- Centres a cargo cabin as a robot's lift rises under it, and gives a latch something to hold.
- Datum: top face of the 25 mm lift pad, which has an M8 thread, 19 mm deep, on the axis.
- Cabin floor: 3 mm aluminium resting on the pad, with a 16.5 mm hole that opens to 21 mm underneath.
- The robot may arrive 7 mm off centre.
- Latch bolt: 4 mm thick, centred at height 6.5, its tip 5 mm from the axis. It springs back 5 mm when pushed from below.
- A parked cabin passes over at height 27.5.
- Loads: 73 N sideways in braking, 180 N upward when someone pushes the cabin until the robot tips.
- Only the top is accessible for tightening.
- Bare hands touch it when no cabin is on.
- 2,000 a year.

To be caught 7 mm off centre, the tip must fit inside a 21 mm funnel with 7 mm to spare: at most 7 mm across. I make it 5.6 mm and lead from there to the 16 mm body by an 8 mm ball radius, which also leaves the nose smooth for a hand.

The body fits the 16.5 mm hole with 0.25 mm all round. A groove from height 4 to 9 gives the bolt 0.5 mm above and below. It is 9 mm in diameter, so the bolt's tip clears its floor by 0.5 mm and reaches 3 mm in from the body's side. The nose, rising, pushes the bolt back first.

Left square, the groove's two rims would be sharp to a bare hand. Both have a 0.3 mm chamfer, which leaves the bolt 2.7 mm of overlap to pull on.

The pin is 18 mm high and stays 9.5 mm below a parked cabin. A 4 mm hex socket in the tip tightens its M8 stem, which has an undercut so the shoulder seats. It is turned from C45, which can be hardened, since bolt and funnel rub it at every pick-up.

The model, in CadQuery:

```python
"""Locating pin. Ball-nosed, as it stands free on the bare base."""

from math import cos, radians, sqrt
import cadquery as cq

PIN_D = 16
PIN_TIP, PIN_H, PIN_STEM, PIN_KEY, PIN_SOCKET = 5.6, 18, 14, 4, 5  # the socket takes an ISO 2936 key
RIM_BREAK = 0.3  # of the latch groove's rims, which a bare hand meets

LATCH_Z = 6.5


def dome_centre(d):
    return PIN_H - sqrt(d ** 2 - PIN_TIP ** 2) / 2


d = PIN_D

r = d / 2
p = (
    cq.Workplane("XZ")
    .polyline([
        (0, PIN_H), (0, -PIN_STEM), (3, -PIN_STEM), (4, 1 - PIN_STEM), (4, -3), (3.1, -3), (3.1, 0), (r, 0),
        (r, LATCH_Z - 2.5 - RIM_BREAK), (r - RIM_BREAK, LATCH_Z - 2.5),
        (4.5, LATCH_Z - 2.5), (4.5, LATCH_Z + 2.5),
        (r - RIM_BREAK, LATCH_Z + 2.5), (r, LATCH_Z + 2.5 + RIM_BREAK), (r, dome_centre(d)),
    ])
    .threePointArc((r * sqrt(0.5), dome_centre(d) + r * sqrt(0.5)), (PIN_TIP / 2, PIN_H))
    .close()
    .revolve(360, (0, 0), (0, 1))
)

top = cq.Workplane("XY", origin=(0, 0, PIN_H))
socket = top.polygon(6, (PIN_KEY + 0.06) / cos(radians(30))).extrude(-PIN_SOCKET)
pilot = top.circle(PIN_KEY / 2).extrude(-(PIN_SOCKET + 1.5))

result = p.cut(socket).cut(pilot)
```
